- The part keeps a pair of angular contact bearings seated in an aluminium block while the ball screw pushes outward with up to 1,900 N.
- Datum: the outer face of the bearings' outer rings, on the screw axis; outward is positive, mm.
- Bearings: outer rings 28 diameter, in a bore of the same size whose mouth is at 3.
- Block: four M4 threads, 8 deep, on a 37 circle at 45° to the horizontal.
- A ground collar, 15 diameter, turns with the screw from 0 to 10. A rotary seal 15 × 24 × 5 must run on it and keep the grease in.
- A locknut, 24 diameter, turns from 10 outward.
- All of it sits inside a 48 bore.
- 500 a year.

The clamp force has to reach the bearing rings and not the block. A nose 4 mm long enters a bore 3 mm deep, so the flange always stands 1 mm clear. Four M4 screws at 1.2 N m give 1.2 / (0.2 × 0.004) = 1.5 kN each. The total of 6 kN is three times the outward thrust.

The piece is turned from C45 bar. Nose and seal seat are cut in one chucking, so the seal runs true to the bearings. The nose is 27.96 mm in diameter and the 24 mm seal bore goes right through, which leaves a ring about 2 mm thick. At 6 kN its chamfered end sees about 53 MPa.

The flange is 46 mm in diameter and 5 mm thick. It clears the surrounding bore by 1 mm a side and ends 1 mm short of the locknut. The screw holes are drilled in a jig, and the steel is blackened.

The model, in CadQuery:

```python
"""Bearing retainer."""

import cadquery as cq

CLEAR = {3: 3.4, 4: 4.5, 5: 5.5, 6: 6.6}
EDGE_BREAK, PILOT_PLAY = 0.3, 0.04
FIXED_OUTER = 28
SEAL_D = 24
RETAINER_D, RETAINER_T, RETAINER_NOSE, RETAINER_CIRCLE = 46, 5, 4, 37  # the nose clamps the outer rings; the flange stays clear of the block

retainer = (
    cq.Workplane("XY")
    .circle((FIXED_OUTER - PILOT_PLAY) / 2)
    .extrude(RETAINER_NOSE)
    .faces(">Z")
    .workplane()
    .circle(RETAINER_D / 2)
    .extrude(RETAINER_T)
    .faces(">Z")
    .workplane()
    .hole(SEAL_D)
)

# The circles at both ends
retainer = retainer.faces("<Z or >Z").edges().chamfer(EDGE_BREAK)

# screw holes
retainer = (
    retainer.faces(">Z")
    .workplane(origin=(0, 0, 0))
    .polarArray(RETAINER_CIRCLE / 2, 45, 360, 4)
    .hole(CLEAR[4], RETAINER_T)
)

result = retainer
```
